This outdoor bracket holds the load-side cable clamp of a fuse cutout and stops the fuse holder when it swings too far. It is bolted up by one M10 carriage bolt, the datum, between cheeks 40 mm apart at 12 mm behind the bolt; the clamp, 24 mm high with its own M10 bolt, goes on the bracket's rear with a 1.5 mm copper strap in between, and its conductor may pull with 200 N. The holder turns about an axis 64 mm in front of the bolt and 29 mm below the bracket's top face, and its collar, 31.5 mm across with its centre line 35 mm from that axis, and with a pin boss across its outer side, 8 mm thick, 24 mm long and centred 12.5 mm out from that line and 36 mm along it from the axis, must be stopped about 15 degrees past upside down, with up to 1.9 J; 30,000 a year.

Both jobs fit one strip: a flat under the bolt, a leg for the clamp and a lip for the stop. I stamp it from 5 mm mild steel and galvanise it. At 36 mm wide it passes between the cheeks with 2 mm each side.

The leg stands 20.5 mm behind the bolt, clear of the cheeks, and carries the clamp's square hole 29 mm down. The conductor's 200 N gives about 5.8 N m at the upper bolt's hole, or 56 MPa across the section left there, so S235 is enough. At the foot the strip turns forward through a right angle into a 21 mm lip, which reaches the collar's path at the wanted angle. A 16 mm notch in its edge leaves two prongs, which meet the collar's pin boss on both sides of its middle.

The lip is the weak spot: a full-speed fall may bend it by up to 1 mm.

CAD program (CadQuery, mm):

```python
"""Lower bracket. Origin on the axis that the holder turns about, x to the front and z up; the datum bolt is at x = -64."""

import math

import cadquery as cq

MID_Z = 238
PAD_T = 10
INSERT_Z = 172
LOWER_REACH = 72
SQUARE_HOLE = 11
BAR_T = 5
BAR_R = 5
LOWER_BRACKET_W = 36
STRIP_T = 1.5
LAP = 13
PLY = (BAR_T + STRIP_T) / 2  # from the middle of a bracket to the middle of its strap
PIVOT_X, PIVOT_Z = 136, 24
WEB_T = 4
BACKUP_T = 0.8
LEG_TILT, LEG_LENGTH, LEG_BOLT, LIP_LENGTH, NOTCH_D = 6, 49, 29.2, 21, 16
HINGE_TOP = MID_Z - INSERT_Z - PAD_T / 2 - PIVOT_Z
BOLT_X = LOWER_REACH - PIVOT_X
STRAP_Z = HINGE_TOP - WEB_T - STRIP_T / 2
FORK_Z = STRAP_Z - STRIP_T


def ray(length, angle):
    return cq.Vector(length * math.cos(math.radians(angle)), length * math.sin(math.radians(angle)))


def xz(point, y=0):
    return (point.x, y, point.y)


LEG_TOP, LEG_WAY = cq.Vector(BOLT_X - 20.5, FORK_Z - BACKUP_T - PLY), ray(1, LEG_TILT - 90)
LEG_FOOT = LEG_TOP + LEG_WAY * LEG_LENGTH
LIP_END = LEG_FOOT + ray(LIP_LENGTH, LEG_TILT)

# from the middle line to the inside of the strip, at each bend and at the lip's end
TOP_IN = (ray(1, 0) + LEG_WAY) * (BAR_T / 2 / math.cos(math.radians(LEG_TILT)))
FOOT_IN = (ray(1, LEG_TILT) - LEG_WAY) * (BAR_T / 2)
LIP_IN = LEG_WAY * (-BAR_T / 2)


def corners(*points):
    """The edges across the strip at two corners of its outline."""
    a, b = (cq.selectors.NearestToPointSelector(xz(p)) for p in points)
    return a + b


strip = (
    cq.Workplane("XZ")
    .polyline([
        (BOLT_X + LAP, LEG_TOP.y + BAR_T / 2),
        LEG_TOP - TOP_IN,
        LEG_FOOT - FOOT_IN,
        LIP_END - LIP_IN,
        LIP_END + LIP_IN,
        LEG_FOOT + FOOT_IN,
        LEG_TOP + TOP_IN,
        (BOLT_X + LAP, LEG_TOP.y - BAR_T / 2),
    ])
    .close()
    .extrude(LOWER_BRACKET_W / 2, both=True)
    .edges(corners(LEG_TOP + TOP_IN, LEG_FOOT + FOOT_IN))
    .fillet(BAR_R)
    .edges(corners(LEG_TOP - TOP_IN, LEG_FOOT - FOOT_IN))
    .fillet(BAR_R + BAR_T)
)

# a square hole at each carriage bolt
square = cq.Workplane("XY").box(SQUARE_HOLE, SQUARE_HOLE, 2 * BAR_T)
top_hole = square.translate((BOLT_X, 0, LEG_TOP.y))
clamp_hole = square.rotate((0, 0, 0), (0, 1, 0), -90 - LEG_TILT).translate(xz(LEG_TOP + LEG_WAY * LEG_BOLT))

# the lip's two prongs stop the swinging holder
notch = (
    cq.Workplane("XY")
    .circle(NOTCH_D / 2)
    .extrude(BAR_T, both=True)
    .rotate((0, 0, 0), (0, 1, 0), -LEG_TILT)
    .translate(xz(LIP_END))
)

result = strip.cut(top_hole).cut(clamp_hole).cut(notch)
```
